A housing for two cooling fans is an octagon, 348 mm long, 534 mm wide and 120 mm high. Its two sides are 125 mm long and its two end faces 234 mm; slanting facets join them. This part forms both sides, one end face and the two slants between. Datum: the housing's centre, at its underside.
- A 1 mm floor fits inside the walls and is welded in. The rear wall meets this one at the sides' rear edges.
- The lid lies on top, with 4.2 mm tapping screws at 48.5 mm fore and aft on each side, 257 mm out, and on the end face 164 mm forward, 103 mm to each side.
- Each side takes two M6 clinch nuts for the uprights: 25.5 mm rearward at 95 mm height, and 25.5 mm forward at 44 mm.
- The fans, 200 mm square and centred 108 mm to each side, go in from above.
- 300 a year.

Five facets in one strip save four welded corners, and the outline then comes from the brake. I use DC01 of 1.5 mm, stiff enough for the clinch nuts that carry the housing. The bends are about 53° between side and slant, and 37° between slant and end face.

The lid needs something to screw to, so the two sides and the end face each have a lip 16 mm deep, with six 3.2 mm pilot holes in all. The slants have none, which keeps neighbouring lips from colliding. Small reliefs at the lips' ends let them fold cleanly.

The lips reach in to 251 mm at the sides, and the fans only out to 208 mm, so the fans drop in past them.

Holes of 8.7 mm take the M6 clinch nuts. The three lips are bent first, while the strip is flat, as folded facets would strike the brake's beam. The facets follow from the ends inward, with a punch 115 mm long that stops short of the lips. Welding and powder coating follow.

The model, in build123d:

```python
"""Fan housing front."""

import math
from build123d import *

X, Y, Z = Vector(1, 0, 0), Vector(0, 1, 0), Vector(0, 0, 1)
SIDES = (-1, 1)
CUT = Mode.SUBTRACT
SHEET = 1.5
CLINCH = {4: (5.4, 7.9, 2), 5: (6.4, 8.7, 2), 6: (8.7, 11, 4)}  # hole, body, height
PILOT = 3.2  # for 4.2 tapping screws
TUB_W = 534
RAIL_OUT = TUB_W / 2
TILT_ARM = 51
FAN_BOX_X, FAN_BOX_L, FAN_BOX_TOP, FAN_BOX_H = -25.5, 348, 25, 120  # middle from the upper M6 nut, length, top from that nut, height
FAN_BOX_FACE, FAN_BOX_SIDE, FAN_BOX_LIP = 234, 125, 16
LID_SCREWS = [(a * (FAN_BOX_L / 2 - 10), b * (FAN_BOX_FACE / 2 - 14)) for a in SIDES for b in SIDES]
LID_SCREWS += [(a * (FAN_BOX_SIDE / 2 - 14), b * (RAIL_OUT - 10)) for a in SIDES for b in SIDES]
TILT_SCREWS = [(-FAN_BOX_X - k * TILT_ARM, FAN_BOX_H - FAN_BOX_TOP - k * TILT_ARM) for k in (0, 1)]


def rounds(axis, places, d, span, mode=Mode.ADD):
    """Cylinders along X, Y or Z over span; places are their other two coordinates, in the order x, y, z."""
    k = (X, Y, Z).index(axis)
    with Locations([Plane((*p[:k], sum(span) / 2, *p[k:]), z_dir=axis).location for p in places]):
        Cylinder(d / 2, abs(span[1] - span[0]), mode=mode)


def holes(axis, places, d, span):
    rounds(axis, places, d, span, CUT)


def outline(corners, radius=0):
    """A flat face through corners, which radius rounds."""
    face = Face(Wire.make_polygon([Vector(*c) for c in corners]))
    return face.fillet_2d(radius, face.vertices()) if radius else face


def folded(corners, t, bend=None):
    """The section of folded sheet. One face runs through corners and the metal lies on its left. The inside radius is a corner's third number, or bend, or t."""
    points = [Vector(*c[:2]) for c in corners]
    ways = [(b - a).normalized() for a, b in zip(points, points[1:])]
    edges = [Edge.make_line(points[k], points[k] + Z.cross(ways[k]) * t) for k in (0, -1)]
    for depth in (0, t):
        last = points[0] + Z.cross(ways[0]) * depth
        for corner, point, a, b in zip(corners[1:], points[1:], ways, ways[1:]):
            turn = math.atan2(a.cross(b).Z, a.dot(b))
            radius = math.copysign((*corner, bend or t)[2] + t * (turn > 0), turn)
            centre = point - a * radius * math.tan(turn / 2) + Z.cross(a) * radius
            start, middle, end = (centre + Z.cross(way) * (depth - radius) for way in (a, (a + b).normalized(), b))
            if (start - last).length > 1e-6:
                edges.append(Edge.make_line(last, start))
            edges.append(Edge.make_three_point_arc(start, middle, end))
            last = end
        edges.append(Edge.make_line(last, points[-1] + Z.cross(ways[-1]) * depth))
    return Face(Wire.combine(edges)[0])


def flange(a, b, out, up, t, high, high_b=None, corner=0):
    """Folds a flange square toward up, with inside radius t, on the edge a-b of a flat's inner face. out leaves the flat; high is over the outside."""
    a, b = Vector(a), Vector(b)
    middle = (out - up).normalized()
    arcs = [Edge.make_three_point_arc(*(a + up * t + way * r for way in (-up, middle, out))) for r in (t, 2 * t)]
    ends = [Edge.make_line(arcs[0] @ k, arcs[1] @ k) for k in (0, 1)]
    extrude(Face(Wire.combine(arcs + ends)[0]), (b - a).length, dir=(b - a).normalized())
    root = (out + up) * t
    leaf = outline([a + root, b + root, b + root + up * ((high_b or high) - 2 * t), a + root + up * (high - 2 * t)])
    if corner:
        leaf = leaf.fillet_2d(corner, leaf.vertices().sort_by(Axis((0, 0, 0), up))[2:])
    extrude(leaf, t, dir=out)


def octagon(inset):
    """The fan housing's corners, inset from its outside, clockwise from the near side's rear end."""
    x, y, side, face = FAN_BOX_L / 2 - inset, RAIL_OUT - inset, FAN_BOX_SIDE / 2, FAN_BOX_FACE / 2
    slant = math.atan2(RAIL_OUT - face, FAN_BOX_L / 2 - side)
    side, face = side - inset * math.tan(slant / 2), face - inset * math.tan(math.pi / 4 - slant / 2)
    half = [(side, -y), (-side, -y), (-x, -face), (-x, face)]
    return half + [(-u, -v) for u, v in half]


def fan_wall(corners, lipped):
    """Facets through corners; those that begin at the corners listed in lipped have a lip for the lid. Origin: the middle of the housing's underside."""
    t, high = SHEET, FAN_BOX_H - 2 * SHEET
    with BuildPart() as wall:
        extrude(folded(corners, t), FAN_BOX_H, dir=Z)
        for k in lipped:
            a, b = (Vector(*c, high) for c in corners[k:k + 2])
            along = (b - a).normalized()
            a, b, inward = a + along * 3, b - along * 3, along.cross(Z)
            extrude(outline([a, b, b + Z * 2 * t, a + Z * 2 * t]), t, dir=-inward, mode=CUT)
            for end, way in ((a, along), (b, -along)):  # bend reliefs
                extrude(outline([end, end + way * t, end + (way - Z) * t, end - Z * t]), t, dir=-inward, mode=CUT)
            flange(a + along * t, b - along * t, Z, inward, t, FAN_BOX_LIP)
        holes(Z, LID_SCREWS, PILOT, (high, FAN_BOX_H))
    return wall.part


with BuildPart() as wall:
    add(fan_wall(octagon(SHEET)[:6], (0, 2, 4)))
    for s in SIDES:
        holes(Y, TILT_SCREWS, CLINCH[6][0], (s * (RAIL_OUT - SHEET), s * RAIL_OUT))

result = wall.part
```
